- Carries the power electronics in the nose of an electric unmanned helicopter. Datum: x forward from the rotor axis, y left from the centre line.
- Rests on two cross bars at x = 138 and 262, each with M3 threads at y = ±14.
- The side frames' top edges run 1 mm under the tray, at y = ±32 to ±34, from x = 128 to 272.
- Speed controller, 96 x 50 mm, centred at (196, 35); M3 feet at ±38, ±18 from there.
- Circuit board on spacers, centred at (200, -28); feet at ±50, ±27.
- Regulator at (176, -28), under the board; feet at ±15, ±22.
- Fuse box at (280, 0); feet at y = ±30.
- Backup battery, 35 x 68 mm, at (222, -28), held by a 20 mm strap, 1.5 mm thick.
- Battery sockets' clamp: M3 bolts at x = 328 and 340, y = 0.
- Two cable ties near the right edge, at x = 139 and 259.
- Load: 0.8 kg in all at 4 g; about 0.25 kg of it ahead of the front bar.
- A cover leaves 80 mm each side.
- 150 a year.

Everything here screws to one plane, so a flat sheet does it: 2 mm 7075, laser-cut with every hole in the same pass, then tumbled and anodised. No bends are needed.

The worst place is the front bar, where the sheet overhangs. There 0.25 kg at 4 g is 10 N; taken 72 mm out, at the sockets, it makes 0.7 N m. The sheet is 124 mm wide, less two screw holes, so the stress is about 9 MPa. So the nose can taper towards the sockets.

All feet get 3.4 mm holes for M3 screws from below. Two slots, 24 x 3 mm and 38 mm apart, pass the strap on either side of the backup battery. Both sit at y = -19, 9 mm nearer the centre line than the battery's middle. Centred on the battery, the strap would run under the sheet from y = -38 to -18, and over the right side frame's edge it would have 1 mm of room for its 1.5 mm. At y = -19 it passes 3 mm inside the frame. Two smaller slots take the cable ties. A 60 x 34 mm window under the speed controller saves 11 g between its feet.

The model, in FreeCAD:

```python
"""Front tray."""

import FreeCAD as App
import Part
from FreeCAD import Vector

SIDES = (1, -1)
CLEAR = {3: 3.4, 4: 4.5, 6: 6.6}  # ISO 273, medium
PLATE = 2
TRAY_SCREW_Y = 14
TRAY_BAR_X = (138, 262)
STRAP_W = 20
BOARD_AT = (200, -28)
BOARD_SCREWS = [(x, y) for x in (-50, 50) for y in (-27, 27)]
ESC_AT = (196, 35)
ESC_SCREWS = [(x, y) for x in (-38, 38) for y in (-18, 18)]
SOCKET_X = 334
SOCKET_BOLTS = (-6, 6)
FUSE_AT = (280, 0)
FUSE_SCREWS = [(0, -30), (0, 30)]
REGULATOR_AT = (176, -28)
REGULATOR_SCREWS = [(x, y) for x in (-15, 15) for y in (-22, 22)]
BACKUP, BACKUP_AT = (35, 68, 17), (222, -28)  # both lie under the board
BACKUP_STRAP_Y = -19  # off the battery's middle, so that the strap passes inside the right side frame
TRAY_FEET = [(x + dx, y + dy) for (x, y), screws in ((BOARD_AT, BOARD_SCREWS), (ESC_AT, ESC_SCREWS), (FUSE_AT, FUSE_SCREWS), (REGULATOR_AT, REGULATOR_SCREWS)) for dx, dy in screws]
TRAY_TIES = [(259, -57), (139, -57)]


def outline(points, radius):
    """A polygon with rounded corners, as thick as the plate."""
    corners = [Vector(x, y, 0) for x, y in points]
    solid = Part.Face(Part.makePolygon(corners + corners[:1])).extrude(Vector(0, 0, PLATE))
    return solid.makeFillet(radius, [e for e in solid.Edges if e.BoundBox.ZLength > PLATE / 2])


def slot(x, y, length, width, angle=0):
    """A slot through the plate, centred on (x, y)."""
    r = width / 2
    c = length / 2 - r
    wire = Part.Wire([
        Part.LineSegment(Vector(-c, -r, 0), Vector(c, -r, 0)).toShape(),
        Part.Arc(Vector(c, -r, 0), Vector(c + r, 0, 0), Vector(c, r, 0)).toShape(),
        Part.LineSegment(Vector(c, r, 0), Vector(-c, r, 0)).toShape(),
        Part.Arc(Vector(-c, r, 0), Vector(-c - r, 0, 0), Vector(-c, -r, 0)).toShape(),
    ])
    solid = Part.Face(wire).extrude(Vector(0, 0, PLATE))
    solid.Placement = App.Placement(Vector(x, y, 0), App.Rotation(Vector(0, 0, 1), angle))
    return solid


edge = [(131, 62), (270, 62), (348, 41)]
tray = outline(edge + [(x, -y) for x, y in edge[::-1]], 5)

screws = [(x, s * TRAY_SCREW_Y) for x in TRAY_BAR_X for s in SIDES] + TRAY_FEET + [(SOCKET_X + x, 0) for x in SOCKET_BOLTS]
cuts = [Part.makeCylinder(CLEAR[3] / 2, PLATE, Vector(x, y, 0)) for x, y in screws]
cuts.append(outline([(ESC_AT[0] + x, ESC_AT[1] + y) for x, y in ((-30, -17), (30, -17), (30, 17), (-30, 17))], 8))
cuts += [slot(x, y, 6, 2.5) for x, y in TRAY_TIES]  # for a cable tie
cuts += [slot(BACKUP_AT[0] + s * (BACKUP[0] + 3) / 2, BACKUP_STRAP_Y, STRAP_W + 4, 3, 90) for s in SIDES]
tray = tray.cut(cuts)

result = tray
Part.show(result)
```
